This is the grip of a handheld cleanroom vacuum tool, held in a gloved hand. Heights count from its lower edge, depths from its axis.

- Below: an end cap, 34.8 mm across, with a 31.2 mm spigot 12 mm long, cut flat in front 14.85 mm from the axis from 10.2 up, held by M2 countersunk screws front and back at 7.
- Above: a neck with a 13.4 x 16 mm foot, corners cut, seated at 117.5 and permanently joined. Its 4.4 mm nipple, 2.5 mm behind the axis, reaches down to 107.
- In front of the neck: a thumb button, 18.5 mm across, centred at 131.
- Inside: a chassis slid in from below, stopping at 100, 29.1 mm across at the top, with an 8 mm wide fork at the back. It pushes a 6 mm hose onto the nipple, out of sight. Its rubber mounts have backs of 14.9 mm radius, the upper one at 71.5.
- Front: a 21 x 9 mm bezel at 23.2. Light pipes with 2.4 mm stems sit at 21.4, 25.3 and 29.2, and one with a 1 mm stem at 17.5.

The tool may be 40 mm across. It is wiped with alcohol, drains static to the hand and may fall 1 m. Make 2,000 a year.

A tube has no seam for dirt along the grip, and the chassis can enter from below. I mould it in dissipative polycarbonate, in two outer halves round a long core, with a short core drawn upward for the neck's pocket.

The core needs taper to draw, so the bore's radius falls from 15.7 to 14.75 mm over about 100 mm. The outside follows it and keeps the wall near 1.8 mm. The grip is 35 mm across at its widest. A scoop of 26 mm radius lets the thumb reach the button, and the inside follows it so that the wall stays even.

The shoulder has a pocket with 0.1 mm a side round the neck's foot, over a 2 mm floor for welding. Below it, a funnel narrows from 10 to 6.7 mm and centres the hose before it meets the nipple.

Two ribs stop the chassis at 100. Two more, 7.6 mm across where they begin, enter its fork and key it. An inner flat leaves at least 1.1 mm of wall behind the bezel's recess, and a lead-in at the mouth guides the cap.

CAD program (CadQuery, mm):

```python
"""Handle shell. Heights count from the end cap's underside, 42 mm below the shell's lower edge; the front faces -Y."""

from math import radians, tan
import cadquery as cq

LONG_DRAFT = 0.6  # on long cores and ribs
PLAY = 0.1  # a side, where mouldings are bonded or welded
GRIP_R = 17.5
CAP_H = 42
SHOULDER = [(16.55, 138), (16.65, 143.5), (15.4, 149.2), (14.1, 152.8), (12.7, 156.2), (11.3, 158.5), (9.7, 160.3), (7.5, 161.9), (5, 163)]
SHELL_WALL = 1.8
SHELL_BORE_R = GRIP_R - SHELL_WALL
SHOULDER_INSIDE = [(14.75, 143.5), (13.7, 148.5), (12.4, 152.2), (11.1, 155.3), (9.5, 157.5)]
SCOOP_R, SCOOP_AT = 26, (0, -37.3, 159.5)
SHELL_RIB, KEY_RIB_Z, KEY_FLAT_Z, MOUTH_LEAD = 1.1, 126, 52.5, 0.9
FUNNEL_Z, FUNNEL_MOUTH, FUNNEL_THROAT = 144.5, 10, 6.7
SCREW_Z, SCREW_Y = 49, 17.25
NECK_Z = 159.5
NECK_FOOT_W = 13.4
NECK_DEPTH = 16
NECK_FLAT = 10
NECK_NIPPLE_Z = 149
BEZEL_Z = 65.2
BEZEL_L = 21
BEZEL_W = 9
BEZEL_BACK, BEZEL_FLOOR = 16.1, 1.1
LENS_D = 3
PEEP_D = 1.6
LAMP_PITCH = 3.9
CHARGE_LAMP_Z, *LEVEL_LAMPS_Z = [59.5 + k * LAMP_PITCH for k in range(4)]
CHASSIS_TOP = 142
FORK_W = 8
PUMP_Y = 2.5
HOSE_D = 6


def turned(*outline):
    """A body of revolution about Z from (radius, height) corners."""
    return cq.Workplane("XZ").polyline(outline).close().revolve(360, (0, 0, 0), (0, 1, 0))


def pin(d, start, end, draft=LONG_DRAFT):
    """A round pin on Z, d across at start, that narrows toward end."""
    return turned((0, start), (d / 2, start), (d / 2 - abs(end - start) * tan(radians(draft)), end), (0, end))


def rib(length, width, height, at):
    """An upright rib that widens upward by the long draft."""
    growth = 2 * height * tan(radians(LONG_DRAFT))
    return (
        cq.Workplane("XY", origin=at)
        .rect(length, width)
        .workplane(offset=height)
        .rect(length + growth, width + growth)
        .loft()
    )


def scoop(radius):
    """The round scoop across the front of the shoulder."""
    return cq.Workplane("ZY", origin=SCOOP_AT).circle(radius).extrude(GRIP_R, both=True)


def shell_room():
    """What the long core forms: the bore, less a flat that backs the bezel and keys the cap, stop and key ribs for the chassis, and a funnel."""
    roof, mouth, throat = SHOULDER_INSIDE[-1][1], FUNNEL_MOUTH / 2, FUNNEL_THROAT / 2
    room = (
        cq.Workplane("YZ")
        .polyline([SHOULDER_INSIDE[-1], (0, roof), (0, CAP_H), (SHELL_BORE_R + MOUTH_LEAD, CAP_H), (SHELL_BORE_R, CAP_H + 2 * MOUTH_LEAD), SHOULDER_INSIDE[0]])
        .spline(SHOULDER_INSIDE)
        .close()
        .revolve(360, (0, 0, 0), (0, 1, 0))
        .cut(scoop(SCOOP_R + SHELL_WALL))
    )
    flat_y = BEZEL_FLOOR - BEZEL_BACK
    key_flat = (
        cq.Workplane("XY", origin=(0, flat_y, KEY_FLAT_Z))
        .center(0, -1)
        .rect(GRIP_R, 2)
        .extrude(roof - KEY_FLAT_Z)
        .rotate((0, flat_y, KEY_FLAT_Z), (1, flat_y, KEY_FLAT_Z), -LONG_DRAFT)
    )
    room = room.cut(key_flat)
    for side in (-1, 1):
        room = room.cut(rib(5, SHELL_RIB, 20, (side * 27 / 2, 0, CHASSIS_TOP)))
    for side in (-1, 1):
        x = side * (FORK_W - SHELL_RIB - 0.4) / 2
        room = room.cut(rib(SHELL_RIB, 5, NECK_Z - KEY_RIB_Z, (x, 13, KEY_RIB_Z)))
    # centres the suction hose before it meets the nipple
    funnel = turned((mouth, FUNNEL_Z), (mouth + 0.6, FUNNEL_Z), (mouth + 0.8, NECK_Z), (throat - 0.1, NECK_Z), (throat, NECK_NIPPLE_Z - 0.5))
    return room.cut(funnel.translate((0, PUMP_Y, 0)))


def neck_pocket(height):
    """The neck's seat in the shoulder, and the hole for its nipple."""
    return (
        cq.Workplane("XY", origin=(0, 0, NECK_Z))
        .box(NECK_FOOT_W + 2 * PLAY, NECK_DEPTH + 2 * PLAY, height, centered=(True, True, False))
        .edges("|Z")
        .chamfer((NECK_FOOT_W - NECK_FLAT) / 2)
        .edges("|Z")
        .edges("<Y or >Y")
        .fillet(1.5)
        .union(pin(HOSE_D, NECK_Z, SHOULDER_INSIDE[-1][1]).translate((0, PUMP_Y, 0)))
    )


shell = (
    cq.Workplane("YZ")
    .polyline([SHOULDER[-1], (0, SHOULDER[-1][1]), (0, CAP_H), (GRIP_R, CAP_H), SHOULDER[0]])
    .spline(SHOULDER, tangents=[(0, 1), (-1, 0.3)])
    .close()
    .revolve(360, (0, 0, 0), (0, 1, 0))
    .cut(scoop(SCOOP_R))
    .cut(shell_room())
    .cut(neck_pocket(5))
)

bezel_plane = cq.Workplane("XZ", origin=(0, -BEZEL_BACK, 0))
# bezel seat
shell = shell.cut(bezel_plane.center(0, BEZEL_Z).slot2D(BEZEL_L + 2 * PLAY, BEZEL_W + 2 * PLAY, 90).extrude(2))
# light pipes
shell = shell.cut(bezel_plane.pushPoints([(0, z) for z in LEVEL_LAMPS_Z]).circle(LENS_D / 2 - 0.2).extrude(-2))
shell = shell.cut(bezel_plane.pushPoints([(0, CHARGE_LAMP_Z)]).circle(PEEP_D / 2 - 0.2).extrude(-2))

# ISO 10642 M2, front and back of the cap's spigot
screw_hole = turned((0, -3), (1.1, -3), (1.1, 1.1 - 2.25), (2.25, 0), (2.25, 3), (0, 3))
for side in (1, -1):
    shell = shell.cut(screw_hole.rotate((0, 0, 0), (1, 0, 0), side * 90).translate((0, -side * SCREW_Y, SCREW_Z)))

result = shell
```
